We need a handle for turning the steel spindle of a woodworking clamp, 10,000 a year. Take the outer face of the ferrule's floor, nearest the clamp, as datum.

- Spindle: threaded, 10.9 mm over the crests, on the handle's axis, reaching 45 mm from the datum.
- Ferrule: a steel cup round the handle's inner end, 32 mm outside, 30 mm inside, with a 1 mm floor, a 2 mm inside floor radius and its rim at 21 mm.
- Pin: 3.5 mm diameter, crossing ferrule, handle and spindle 14.5 mm from the datum.

A bare hand applies 3 N·m, and may push sideways with 100 N. The clamp is also used lying on a bench whose top is 22 mm from the handle's axis, and the handle must not touch it. It may reach 140 mm from the datum. Rooms are heated, at 30 to 60 percent humidity, and hands may be gluey.

Maple, with the grain along the axis, is warm to hold and strong enough at the pin: 3 N·m presses it on the wood with about 4.3 MPa, against some 10 MPa across the grain. The handle is turned from dowel in two chuckings that meet at the belly, then lacquered.

The grip swells from 37.5 mm at the neck to 42 mm at 88 mm, which nominally leaves 1 mm above the bench, and ends at 114 mm with a 7 mm radius for the palm. That gives 93 mm of grip beyond the ferrule.

The tenon is 30.1 mm, turned dry at 6 percent moisture, so in use it should swell tighter in the 30 mm cup. Its 1.5 mm chamfer leads it in and clears the cup's floor radius. The shoulder seats on the rim at 21 mm.

The blind bore is 10.5 mm, so the spindle's crests bite 0.2 mm a side, and its floor at 45 mm sets the depth.

CAD program (FreeCAD, mm):

```python
"""Handle."""

import math

import FreeCAD as App
import Part
from FreeCAD import Vector

THREAD_D = 11
FERRULE_D = 32
FERRULE_L = 21
FERRULE_T = 1
PIN_D, PIN_AT = 3.5, 14.5  # one hole, drilled through ferrule, tenon and spindle once they are driven together
TENON_D = FERRULE_D - 2 * FERRULE_T + 0.1  # turned at 6 percent moisture, the driest of a heated room, so that it only swells in the ferrule
TENON_START, TENON_CHAMFER = FERRULE_T + 0.5, 1.5
SOCKET_D, SOCKET_END = THREAD_D - 0.5, 45  # the spindle is driven to the floor of this bore, and its crests bite in
HANDLE_L, BELLY_AT = 114, 88
NECK_D, BELLY_D, BUTT_D = 37.5, 42, 41
NECK_R, BUTT_R = 2, 7


def rounding(belly, end_z, centre_z):
    """Start, middle and end of the arc that leads from the flat at end_z into the belly."""
    r = abs(centre_z - end_z)
    reach = math.sqrt((belly.Radius - r) ** 2 - (centre_z - belly.Center.z) ** 2)
    centre = Vector(belly.Center.x + reach, 0, centre_z)
    to_flat = Vector(0, 0, end_z - centre_z)
    to_belly = (centre - belly.Center).normalize() * r
    to_middle = (to_flat + to_belly).normalize() * r
    return centre + to_flat, centre + to_middle, centre + to_belly


def handle_section():
    tenon = TENON_D / 2
    belly_point = Vector(BELLY_D / 2, 0, BELLY_AT)
    belly = Part.Circle(Vector(BUTT_D / 2, 0, HANDLE_L), belly_point, Vector(NECK_D / 2, 0, FERRULE_L))
    neck = rounding(belly, FERRULE_L, FERRULE_L + NECK_R)
    butt = rounding(belly, HANDLE_L, HANDLE_L - BUTT_R)
    outline = Part.makePolygon([
        neck[0],
        Vector(tenon, 0, FERRULE_L),
        Vector(tenon, 0, TENON_START + TENON_CHAMFER),
        Vector(tenon - TENON_CHAMFER, 0, TENON_START),
        Vector(SOCKET_D / 2, 0, TENON_START),
        Vector(SOCKET_D / 2, 0, SOCKET_END),
        Vector(0, 0, SOCKET_END),
        Vector(0, 0, HANDLE_L),
        butt[0],
    ])
    arcs = [
        Part.Arc(butt[0], butt[1], butt[2]).toShape(),
        Part.Arc(butt[2], belly_point, neck[2]).toShape(),
        Part.Arc(neck[2], neck[1], neck[0]).toShape(),
    ]
    return Part.Wire(outline.Edges + arcs)


handle = Part.Face(handle_section()).revolve(Vector(0, 0, 0), Vector(0, 0, 1), 360)
pin_hole = Part.makeCylinder(PIN_D / 2, 2 * FERRULE_D, Vector(0, -FERRULE_D, PIN_AT), Vector(0, 1, 0))

result = handle.cut(pin_hole)
Part.show(result)
```
